Find a way to fix a ferrite ring magnet on a shaft for good, 500,000 times a year. The magnet is 19 mm across and 24 mm long, with a 6.5 mm bore and two opposite keyways, 2 mm wide and 8.5 mm across their floors. The shaft is 3.95 mm, with a knurl under the magnet ground flush.

Measure from the magnet's middle. Loose steel washers, 9 mm outside and 4.3 mm inside, run on the shaft and must bear on your part at 14.5 mm either way. The rotor turns in a closed plastic can of 19.9 mm bore at its narrowest, at 3,000 rpm, greased and up to 75 °C. It rocks to and fro at each start, with up to 0.22 Nm. Ferrite chips easily, and no loose chips may get into the can.

A press fit could crack the ferrite, and glue needs time to cure. I mould acetal round shaft and magnet in one shot, so it fills whatever gap their tolerances leave.

The sleeve between them is about 1.3 mm thick. Two keys fill the magnet's keyways and reach 1 mm past its bore. At 0.22 Nm they carry about 59 N over 48 mm², or 1.2 MPa, so the rocking starts don't load them much.

A disc 17 mm across and 1.5 mm thick covers each end of the magnet and holds it lengthwise. The discs stay 1 mm inside the magnet's edge, well clear of the can. From each disc an 8 mm nose stands out 1 mm to meet the washer, which makes the moulding 29 mm long.

The part in CadQuery (millimetres):

```python
"""Rotor moulding."""

import cadquery as cq

SHAFT_D = 3.95
MAGNET_BORE = 6.5
MAGNET_L = 24
KEY_W = 2
KEY_SPAN = 8.5
DISC_D, DISC_T, NOSE_D, ROTOR_L = 17, 1.5, 8, 29

end, bore = MAGNET_L / 2, SHAFT_D / 2

keys = (
    cq.Workplane("XY")
    .rect(KEY_W, KEY_SPAN)
    .extrude(end)
    .cut(cq.Workplane("XY").circle(bore + 0.5).extrude(end))
)

moulding = (
    cq.Workplane("XZ")
    .polyline([(bore, 0), (MAGNET_BORE / 2, 0), (MAGNET_BORE / 2, end), (DISC_D / 2, end), (DISC_D / 2 - 0.05, end + DISC_T),
               (NOSE_D / 2 + 0.2, end + DISC_T), (NOSE_D / 2, ROTOR_L / 2), (bore, ROTOR_L / 2)])
    .close()
    .revolve(360, (0, 0, 0), (0, 1, 0))
    .union(keys)
    .mirror("XY", union=True)
)

result = moulding
```
